5,000 a year of the top platform of an indoor robot car. Datum: its middle, nose toward -x.
- Rests on six M3 posts at x = 0 and ±86, y = ±58.
- Tyres 68 mm in diameter stand beside it: axles at x = ±41.5, 18 mm below the underside, inner sides at y = ±56.
- Servo plate on top: M3 at (-105, ±12.5) and (-85, ±12.5). Its servo, 22.8 x 12.2 mm, hangs down centred at (-92.7, 0), with M2 nuts under the plate 13.9 mm fore and aft of that.
- Controller: M3 at (25.1, -19.0), (-23.1, -17.8), (20.1, 33.0), (-7.9, 33.0).
- Battery box, 123 g: M3 at (78, ±20).
- Voltmeter: M2.5 at (107, -29) and (107, 0).
- Corner sensors: M3 at (-83, ±40).
- Cables rise at (-55, 0), with plugs 14.5 mm across the diagonal, and at (43, 0).
- Pupils lift the whole car, 1.0 kg, by this platform.

The platform is a flat sheet with many holes at exact places, which suits laser-cut acrylic, here 4 mm and black.

The servo's window is 34.3 x 14.2 mm, longer than the case, because the nuts under the plate must drop into it too. That leaves about 1 mm beyond each nut. The two cable holes are 18 mm, so that the largest plug passes. M3 screws get 3.4 mm holes, and the voltmeter's M2.5 screws get 3.2 mm.

At the waist the sheet is 100 mm wide, 6 mm clear of the tyres. It widens to 138 mm at the round ends to reach the outer posts, and sends an 8 mm tab to each middle post.

Lifted at the middle, 10 N over the 116 mm between posts gives 290 N mm. A strip only 40 mm wide would see 290 / (40 x 4²/6) = 2.7 MPa.

The part in build123d (millimetres):

```python
"""Upper deck."""

from build123d import *

SIDES = (-1, 1)  # left, right
M3_CLEAR = 3.4
M3_CLOSE = 3.2
DECK_L, DECK_T, DECK_WAIST = 233, 4, 100
END_X, END_W, TIP_R = 81, 140, 1  # the chord of each round end, and its rounded tips
TAB_W, TAB_REACH = 8, 65
POST_X = 86
POST_Y = 58
POSTS = [(x, side * POST_Y) for x in (-POST_X, 0, POST_X) for side in SIDES]
FRONT_WAY_X, WAY_D = -55, 18  # cable hole behind the servo
REAR_WAY_X = 43  # cable hole before the battery box
PAN_X = -98
SERVO_L = 22.8
SERVO_W = 12.2
SERVO_EARS = 32.3
SERVO_NOSE = 6.1
SERVO_MID = SERVO_L / 2 - SERVO_NOSE
PLATE_HOLES = [(x, side * 12.5) for x in (-7, 13) for side in SIDES]
BOX_X = 78
BOX_HOLES = [(0, side * 20) for side in SIDES]
METER_AT = (107, -14.5)
METER_PITCH = 29
METER_HOLES = [(0, side * METER_PITCH / 2) for side in SIDES]
INCH = 25.4
CONTROLLER_AT = (1, 1)
UNO_END = -34
UNO_HOLES = [(x * INCH, UNO_END + y * INCH) for x, y in ((0.95, 0.55), (-0.95, 0.6), (0.75, 2.6), (-0.35, 2.6))]
OBSTACLE_AT = (-83, 40)


def deck_outline():
    with BuildSketch() as outline:
        with BuildLine():
            for end in SIDES:
                ThreePointArc((end * END_X, -END_W / 2), (end * DECK_L / 2, 0), (end * END_X, END_W / 2))
                Polyline((-END_X, end * END_W / 2), (-END_X, end * DECK_WAIST / 2), (END_X, end * DECK_WAIST / 2), (END_X, end * END_W / 2))
        make_face()
        SlotOverall(2 * TAB_REACH, TAB_W, rotation=90)
        fillet([v for v in outline.vertices() if abs(abs(v.Y) - DECK_WAIST / 2) < 0.01], 2)
        fillet([v for v in outline.vertices() if abs(abs(v.Y) - END_W / 2) < 0.01], TIP_R)
        with Locations(*POSTS):
            Circle(M3_CLEAR / 2, mode=Mode.SUBTRACT)
        with Locations((FRONT_WAY_X, 0), (REAR_WAY_X, 0)):
            Circle(WAY_D / 2, mode=Mode.SUBTRACT)
    return outline.sketch


with BuildPart() as deck:
    extrude(deck_outline(), DECK_T)
    with BuildSketch():
        with Locations((PAN_X + SERVO_MID, 0)):
            RectangleRounded(SERVO_EARS + 2, SERVO_W + 2, 2)  # the servo and its nuts hang through
        for centre, holes in (((PAN_X, 0), PLATE_HOLES), (CONTROLLER_AT, UNO_HOLES), ((BOX_X, 0), BOX_HOLES), (METER_AT, METER_HOLES)):
            with Locations(centre), Locations(*holes):
                Circle(M3_CLOSE / 2 if holes is METER_HOLES else M3_CLEAR / 2)
        with Locations(*[(OBSTACLE_AT[0], side * OBSTACLE_AT[1]) for side in SIDES]):
            Circle(M3_CLEAR / 2)
    extrude(amount=DECK_T, mode=Mode.SUBTRACT)

result = deck.part
```
